- Turning body of a robot arm, between swivel and shoulder. Datum: swivel axis, at its reducer's output face.
- Below: output 284 mm diameter, eight M12 on 256. A face seal of 390 mm runs 5 mm below the datum.
- Swivel motor: axis 135 mm behind, seat 58 mm up, 110 pilot, four M8 on 180. Its 58 mm pinion meets a 220 mm gear that ends 22 mm up, in grease.
- A 60 mm cable sleeve rises on the axis.
- An 8 mm pin through turret and base sets the swivel's zero: 222 mm from the axis, 134 degrees anticlockwise from forward, seen from above.
- Also an M16 x 1.5 outlet for the shoulder reducer's grease, an M12 lifting eye for the turret alone, and six M12 in the rim for a site's stop dogs.
- Shoulder axis: level, 150 mm forward, 295 mm up. Reducer on the right, looking forward: 250 body, 300 flange seated 80 mm from the middle, twelve M12 on 276. Motor from the other side, seated 5 mm past the middle, with the swivel motor's pilot and screws.
- Shoulder torque: 2,450 N m rated, 6,000 peak.
- Solvent mist; 40 a year.

Two drives at right angles, a gear room and a cable way in one stiff body call for a casting. At 40 a year that means sand. Grey iron suits it: the turret sits close to the swivel axis, so its weight costs little torque.

A 470 mm disc covers the seal and carries the swivel motor. A neck rises from it to a 332 mm barrel on the shoulder axis. The mould parts across that axis, so the barrel tapers both ways. Pockets in the neck's flanks leave a 28 mm web between thicker ends. At 6,000 N m I work out about 15 MPa there.

The gear room is 228 mm wide and 27 high. The pinion's pocket, 66 mm, opens into it from the motor's seat. Two plugged ports let grease in and out.

The swivel face is milled first; the motor's pad, the reducer's end of the barrel and both seats inside it follow from it. The barrel's other end stays as cast. Pilots centre the reducers, and the screws only clamp.

The lifting eye needs a flat to sit on: the bare barrel falls away by up to 0.8 mm under its 30 mm collar. So its M12 thread starts from a spot face of 34 mm. This is 2 mm deep, so that the collar still sits fully if the barrel's radius is cast 1 mm small.

The part in CadQuery (millimetres):

```python
"""Turret. The origin is on the swivel axis at the arm's foot, 210 below the brief's datum; z points up, x forward."""

import math
import cadquery as cq

EASY = 0.02
PILOT = 0.03
MARK_D, MARK_DEEP = 2.5, 2  # home marks: a dot on each side of a joint, in line when its axis is at zero
DRAFT = math.tan(math.radians(2))
STOCK = 3  # machining stock on castings
ON_Z = cq.Plane.named("XY")
ON_X = cq.Plane.named("YZ")
FRONT = cq.Plane.named("XZ")
CENTRE = [(0, 0)]


def polar(r, angle):
    return r * math.cos(math.radians(angle)), r * math.sin(math.radians(angle))


def circle_of(pcd, count, start=0, at=(0, 0)):
    return [(at[0] + x, at[1] + y) for x, y in (polar(pcd / 2, start + 360 * k / count) for k in range(count))]


def grid(xs, ys):
    return [(x, y) for x in xs for y in ys]


def both(v):
    return -v, v


def outline(corners, at, height=0):
    """A closed wire from corners (u, v) or (u, v, radius)."""
    points, runs = [cq.Vector(c[0], c[1]) for c in corners], []
    for k, (corner, p) in enumerate(zip(corners, points)):
        if len(corner) < 3:
            runs.append([(p.x, p.y)])
            continue
        a, b = (points[k - 1] - p).normalized(), (points[(k + 1) % len(points)] - p).normalized()
        half = a.getAngle(b) / 2
        start, end = p + a * (corner[2] / math.tan(half)), p + b * (corner[2] / math.tan(half))
        middle = p + (a + b).normalized() * (corner[2] / math.sin(half) - corner[2])
        runs.append([(q.x, q.y) for q in (start, middle, end)])
    wire = cq.Workplane(at).workplane(offset=height).moveTo(*runs[0][0])
    for k, run in enumerate(runs):
        if k:
            wire = wire.lineTo(*run[0])
        if len(run) > 1:
            wire = wire.threePointArc(run[1], run[2])
    return wire.close()


def oblong(u0, u1, v0, v1, r):
    return [(u0, v0, r), (u1, v0, r), (u1, v1, r), (u0, v1, r)]


def prism(corners, low, high, at=ON_Z):
    return outline(corners, at, low).extrude(high - low)


def rods(d, low, high, points=CENTRE, at=ON_Z):
    return cq.Workplane(at).workplane(offset=low).pushPoints(points).circle(d / 2).extrude(high - low)


def turned(profile, at=ON_Z):
    """A revolve of corners (diameter, z) or (diameter, z, chamfer)."""
    points, corners = [cq.Vector(c[0] / 2, c[1]) for c in profile], []
    for k, (corner, p) in enumerate(zip(profile, points)):
        if len(corner) > 2:
            sides = (points[k - 1], points[(k + 1) % len(points)])
            cuts = [p + (q - p).normalized() * corner[2] for q in sides]
            corners += [(c.x, c.y) for c in cuts]
        else:
            corners.append((p.x, p.y))
    section = cq.Plane(origin=at.origin, xDir=at.xDir, normal=at.xDir.cross(at.zDir))
    return cq.Workplane(section).polyline(corners).close().revolve(360, (0, 0, 0), (0, 1, 0))


def lofted(sections, at=ON_Z):
    """A loft through (height, corners)."""
    wires = [outline(corners, at, h).val() for h, corners in sections]
    return cq.Workplane(obj=cq.Solid.makeLoft(wires, True))


UP = (0, 0, 1)
EAST = (1, 0, 0)
NORTH = (0, 1, 0)

# the motor, the same on both axes
MOTOR_FLANGE, MOTOR_PILOT = 196, 110
MOTOR_MOUNT, MOTOR_MOUNT_PCD = 8, 180

# hollow cycloidal reducer 364, 35 to 1, 1960 N m
SWIVEL_OUT, SWIVEL_OUT_M = 284, 12
SWIVEL_OUT_BOLTS = circle_of(256, 8, 180 / 8)

# cycloidal reducer 300, 171 to 1, 2700 N m
SHOULDER_D, SHOULDER_FLANGE, SHOULDER_BODY, SHOULDER_LENGTH = 300, -50, 250, 106
SHOULDER_M = 12
SHOULDER_BOLTS = circle_of(276, 12, 180 / 12)

SHOULDER_X = 150
SHOULDER_Z = 505
SWIVEL_Z = 210
SETTING_PIN = [polar(222, 134)]


def tapered(u0, u1, v0, v1, r, low, high, at=ON_Z):
    """A rounded block that narrows by the draft from low to high."""
    k = abs(high - low) * DRAFT
    return lofted([(low, oblong(u0, u1, v0, v1, r)), (high, oblong(u0 + k, u1 - k, v0 + k, v1 - k, r - k))], at)


DISC_D, DISC_LOW, DISC_RIM, DECK_Z, GEAR_ROOM = 470, 205, 243, 268, 237
BARREL_D, BARREL_Y, CARRIER_Y, SHOULDER_MOTOR_Y = 332, 120, -130, 5
SHOULDER_SEAT = CARRIER_Y - SHOULDER_FLANGE
SWIVEL_MODULE = 2
PINION_TEETH = 27
CENTRE_TEETH = 108
SWIVEL_MOTOR_X, SLEEVE_D, PINION_ROOM = -SWIVEL_MODULE * (PINION_TEETH + CENTRE_TEETH) / 2, 60, 66
SHOULDER_AXIS = cq.Plane(origin=(SHOULDER_X, 0, SHOULDER_Z), xDir=UP, normal=NORTH)
EYE_AXIS = cq.Plane(origin=(SHOULDER_X, 0, SHOULDER_Z), xDir=NORTH, normal=(math.cos(math.radians(20)), 0, math.sin(math.radians(20))))
EYE_SEAT, EYE_FACE = BARREL_D / 2 - 2, 34  # the spot face under the eye bolt, which lifts the turret alone; the whole arm goes in slings
GREASE_PORTS, GREASE_SEAT = grid([-50], both(92)), 250  # inlet and outlet of the gear room
RIM_SCREWS = [cq.Plane(origin=(*polar(DISC_D / 2, a), 222), normal=(*polar(1, a), 0)) for a in range(-10, 350, 60)]  # they only blank the threads for a site's dogs
SHOULDER_OUTLET = cq.Plane(
    cq.Location((SHOULDER_X, -8, SHOULDER_Z)) * cq.Location((0, 0, 0), (0, 1, 0), -15) * cq.Location((0, 0, BARREL_D / 2))
)
OUTLET_THREAD = 18
OUTLET_BORE = 11
DISC_FIXINGS = circle_of(400, 4, 45)  # holes that hold the casting on the router's plate, outside the swivel's seal


def barrel_outside(d, near, far):
    """The corners of a cast barrel, widest at the parting."""
    return [(0, near), (d + 2 * near * DRAFT, near), (d, 0), (d - 2 * far * DRAFT, far, 4), (0, far)]


def neck(k):
    return [(40 + k, 230), (222 - k, 230), (205 - k, 300, 40), (262 - k, 420), (5 + k, 470), (45 + k, 320, 60)]


def turret_casting():
    face, seat = -BARREL_Y - STOCK, SHOULDER_SEAT
    body = turned([(0, DISC_LOW - 6), (DISC_D, DISC_LOW - 6), (DISC_D, DISC_RIM, 4), (DISC_D - 140, DISC_RIM + 2), (0, DECK_Z - 2)])
    body = body.union(rods(MOTOR_FLANGE + 2, DISC_LOW, DECK_Z + 4, [(SWIVEL_MOTOR_X, 0)]))
    for side in both(1):  # draft on the underside and on the motor's pad
        body = body.cut(prism([(0, DISC_LOW - 6), (side * 240, DISC_LOW - 1.5), (side * 240, DISC_LOW - 7), (0, DISC_LOW - 7)], -250, 250, ON_X))
        body = body.cut(prism([(0, DECK_Z + 4), (side * 105, DECK_Z + 2), (side * 105, DECK_Z + 5), (0, DECK_Z + 5)], -250, 250, ON_X))
    for side in both(1):
        body = body.union(lofted([(0, neck(0)), (side * 92, neck(14))], FRONT))
        body = body.cut(tapered(74, 182, 276, 326, 18, side * 93, side * 14, FRONT))
    body = body.union(turned(barrel_outside(BARREL_D, face, BARREL_Y), SHOULDER_AXIS))
    inside = [
        (0, face),
        (SHOULDER_D - 4, face),
        (SHOULDER_D - 8, seat - STOCK),
        (SHOULDER_BODY - 5, seat - STOCK),
        (SHOULDER_BODY - 10, seat + 60),
        (MOTOR_PILOT - 6, seat + 60),
        (MOTOR_PILOT - 8, 0),
        (MOTOR_PILOT - 7, SHOULDER_MOTOR_Y + STOCK),
        (270, SHOULDER_MOTOR_Y + STOCK),
        (290, SHOULDER_MOTOR_Y + 14),
        (300, BARREL_Y),
        (0, BARREL_Y),
    ]
    return body.cut(turned(inside, SHOULDER_AXIS))


def reducer_seat(body, motor_y, at):
    """Counterbore, pilot bore and threads for a cycloidal reducer, and the seat of its motor behind it."""
    seat = SHOULDER_SEAT
    return (
        body.cut(rods(SHOULDER_D + 40, -BARREL_Y - 10, -BARREL_Y, at=at))
        .cut(rods(SHOULDER_D + 2, -BARREL_Y, seat, at=at))
        .cut(rods(SHOULDER_BODY + PILOT, seat, CARRIER_Y + SHOULDER_LENGTH + 2, at=at))
        .cut(rods(SHOULDER_M, seat, seat + 2.5 * SHOULDER_M, SHOULDER_BOLTS, at))
        .cut(rods(MOTOR_PILOT, seat, motor_y, at=at))
        .cut(rods(MOTOR_FLANGE + 4, motor_y, motor_y + STOCK + 1, at=at))
        .cut(rods(MOTOR_MOUNT, motor_y - 21, motor_y, circle_of(MOTOR_MOUNT_PCD, 4, 45), at))
    )


motor_at = [(SWIVEL_MOTOR_X, 0)]
body = reducer_seat(turret_casting(), SHOULDER_MOTOR_Y, SHOULDER_AXIS)
body = (
    body.cut(rods(DISC_D + 10, DISC_LOW - 20, DISC_LOW))
    .cut(rods(SWIVEL_OUT + PILOT, DISC_LOW, SWIVEL_Z))
    .cut(rods(SWIVEL_MODULE * CENTRE_TEETH + 12, SWIVEL_Z, GEAR_ROOM))
    .cut(rods(PINION_ROOM, SWIVEL_Z, DECK_Z, motor_at))  # blind: its floor lies flush with the reducer's face, and is sealed to its rim
    .cut(rods(SLEEVE_D, GEAR_ROOM, DECK_Z + 10))
    .cut(rods(SWIVEL_OUT_M, SWIVEL_Z, SWIVEL_Z + 28, SWIVEL_OUT_BOLTS))
    .cut(rods(MOTOR_FLANGE + 6, DECK_Z, DECK_Z + 10, motor_at))
    .cut(rods(MOTOR_PILOT, DECK_Z - 6, DECK_Z, motor_at))
    .cut(rods(MOTOR_MOUNT, DECK_Z - 21, DECK_Z, circle_of(MOTOR_MOUNT_PCD, 4, 45, *motor_at)))
    .cut(rods(7, DISC_LOW, DECK_Z, DISC_FIXINGS))
    .cut(rods(EYE_FACE, EYE_SEAT, EYE_SEAT + 5, at=EYE_AXIS))
    .cut(rods(12, EYE_SEAT - 26, EYE_SEAT, at=EYE_AXIS))
    .cut(rods(26, GREASE_SEAT, DECK_Z, GREASE_PORTS))
    .cut(rods(16, GEAR_ROOM, GREASE_SEAT, GREASE_PORTS))
    .cut(rods(16, -OUTLET_THREAD, 0, at=SHOULDER_OUTLET))
    .cut(rods(OUTLET_BORE, -((BARREL_D - MOTOR_PILOT) / 2 + 2), 0, at=SHOULDER_OUTLET))
    .cut(rods(8 + EASY, DISC_LOW, DECK_Z, SETTING_PIN))
)
for at in RIM_SCREWS:
    body = body.cut(rods(12, -22, 0, at=at))
home_mark = cq.Plane(origin=(SHOULDER_X + BARREL_D / 2 - 4, 6 - BARREL_Y, SHOULDER_Z), normal=EAST)
body = body.cut(rods(MARK_D, -MARK_DEEP, 2, at=home_mark))

result = body
```
